Needed 1,000 times a year, this piece closes the cable channel in the side of a welding robot's lower arm and carries cables on both of its faces. With the shoulder axis as datum, x forward and z up the arm, the channel lies between about x = −55 and 21, and the arm's flat face has M5 threads at (−61, 140), (30, 162), (−65, 346), (28, 346), (−65, 436) and (30, 424). Inside, a saddle with two M4 inserts 50 mm apart in x holds a 34 mm harness at (−16, 208); outside, two straps for a welding lead and gas hose, each with two M4 screws 50 mm apart in x, sit at (−10, 168) and (−10, 398), where hot spatter lands and the lines tug at every move.

Everything this cover carries hangs on M4 screws, so the sheet must be thick enough to hold a thread. In 4 mm steel an M4 gets 5.7 turns, and the straps need no nuts inside the channel, where they would rub the harness. I take S235, cut flat by laser, with four holes tapped for the straps.

The saddle has its own inserts, so its two holes are plain, 4.5 mm. Six 5.5 mm holes match the arm's threads.

The outline follows the two rows of screws, with long 400 mm curves at mid-length and 6 mm corners. It runs from z = 126 to 450 and laps the channel on both sides. Beyond its ends the channel stays open, so the harness can leave toward both joints.

The cover weighs about 1.1 kg (35,500 mm² × 4 mm). Aluminium would save 0.7 kg, but its threads would wear sooner each time the lines are changed.

The part in build123d (millimetres):

```python
"""Arm cover, drawn flat: from the shoulder axis x runs forward and y up the arm, so y here is z on the arm. The side at z = 0 lies on the arm's face."""

import math
from dataclasses import dataclass
from build123d import *

CLEAR = {3: 3.4, 4: 4.5, 5: 5.5, 6: 6.6, 8: 9, 10: 11, 12: 13, 14: 15.5}
WAYS = {"+X": (1, 0, 0), "-X": (-1, 0, 0), "+Y": (0, 1, 0), "-Y": (0, -1, 0), "+Z": (0, 0, 1), "-Z": (0, 0, -1)}


def along(way, origin=(0, 0, 0)):
    """The place of a round piece whose own z points that way."""
    return Plane(origin, x_dir=(0, 1, 0) if way[1] == "X" else (1, 0, 0), z_dir=WAYS[way]).location


def polar(r, angle):
    return r * math.cos(math.radians(angle)), r * math.sin(math.radians(angle))


def rectangle(u0, u1, v0, v1, r=0):
    return [(u0, v0, r), (u1, v0, r), (u1, v1, r), (u0, v1, r)]


def wrap(circles):
    """The outline that runs anticlockwise round circles (u, v, r); a negative r is a hollow corner."""
    normals = [math.atan2(b[1] - a[1], b[0] - a[0]) - math.acos((a[2] - b[2]) / math.dist(a[:2], b[:2])) for a, b in zip(circles, [*circles[1:], circles[0]])]
    rim = lambda c, angle: (c[0] + c[2] * math.cos(angle), c[1] + c[2] * math.sin(angle))
    edges = []
    for k, c in enumerate(circles):
        arrive, leave = normals[k - 1], normals[k]
        if c[2]:
            turn = (leave - arrive) % math.tau if c[2] > 0 else -((arrive - leave) % math.tau)
            edges.append(Edge.make_three_point_arc(rim(c, arrive), rim(c, arrive + turn / 2), rim(c, leave)))
        edges.append(Edge.make_line(rim(c, leave), rim(circles[(k + 1) % len(circles)], leave)))
    return Face(Wire(edges))


def rounded(corners):
    """The outline through corners (u, v, radius), anticlockwise."""
    circles = []
    for k, (u, v, r) in enumerate(corners):
        back, on = ((Vector(*c[:2]) - Vector(u, v)).normalized() for c in (corners[k - 1], corners[(k + 1) % len(corners)]))
        centre = Vector(u, v) + (back + on) * (r / abs(on.cross(back).Z) if r else 0)
        circles.append((centre.X, centre.Y, math.copysign(r, on.cross(back).Z)))
    return wrap(circles)


def block(x0, x1, y0, y1, z0, z1, r=0):
    with BuildPart() as part:
        with Locations((x0, y0, z0)):
            Box(x1 - x0, y1 - y0, z1 - z0, align=Align.MIN)
        if r:
            fillet(part.edges(), r)
    return part.part


def rod(way, origin, d, length):
    return along(way, origin) * Solid.make_cylinder(d / 2, length)


@dataclass
class Sheet:
    """A sheet on z = 0. holes: (x, y, d), cut; taps: (x, y, thread), drilled and tapped; windows: outlines."""
    thickness: float
    outline: Face
    holes: list = ()
    taps: list = ()
    windows: list = ()
    flanges: list = ()
    radius: float = 0

    def root(self, flange):
        """x along the flange's edge, y into the sheet."""
        return Plane((*flange.start, 0), x_dir=Vector(*flange.end) - Vector(*flange.start), z_dir=(0, 0, 1)).location

    def hinge(self, flange):
        return self.thickness + self.radius if flange.angle > 0 else -self.radius

    def leg(self, flange):
        """The same place at the end of the bend."""
        return self.root(flange) * Pos(0, 0, self.hinge(flange)) * Rot(-flange.angle, 0, 0) * Pos(0, 0, -self.hinge(flange))


def sized(points, d):
    return [(*p[:2], d) for p in points]


CLAMP_SPAN = 50


def pair(centre, span, angle):
    return [(centre[0] + u, centre[1] + v) for u, v in (polar(span / 2, angle), polar(-span / 2, angle))]


ARM_SCREWS = [(-61, 140), (30, 162), (-65, 346), (28, 346), (-65, 436), (30, 424)]
ARM_CLAMPS, HARNESS_SADDLE = [((-10, 168), 0), ((-10, 398), 0)], (-16, 208)
ARM_COVER = Sheet(4, rounded([(-70, 126, 6), (48, 150, 6), (39, 330, 400), (41, 434, 6), (-75, 450, 6), (-76, 300, 400)]),
                  sized(ARM_SCREWS, CLEAR[5]) + sized(pair(HARNESS_SADDLE, CLAMP_SPAN, 0), CLEAR[4]),
                  [hole for centre, angle in ARM_CLAMPS for hole in sized(pair(centre, CLAMP_SPAN, angle), 4)])
sheet = ARM_COVER

t = sheet.thickness
with BuildPart() as part:
    with BuildSketch():
        add(sheet.outline)
        for window in sheet.windows:
            add(window, mode=Mode.SUBTRACT)
        for x, y, d in [*sheet.holes, *sheet.taps]:
            with Locations((x, y)):
                Circle(d / 2, mode=Mode.SUBTRACT)
    extrude(amount=t)
    for flange in sheet.flanges:
        width = math.dist(flange.start, flange.end)
        hinge = Axis((0, 0, sheet.hinge(flange)), (-math.copysign(1, flange.angle), 0, 0))
        add(sheet.root(flange) * Solid.revolve(Plane.XZ * rounded(rectangle(0, width, 0, t)), abs(flange.angle), hinge))
        add(sheet.leg(flange) * block(0, width, -flange.length, 0, 0, t))
        for s, h, d in flange.holes:
            add(sheet.leg(flange) * rod("+Z", (s, -h, 0), d, t), mode=Mode.SUBTRACT)

result = part.part
```
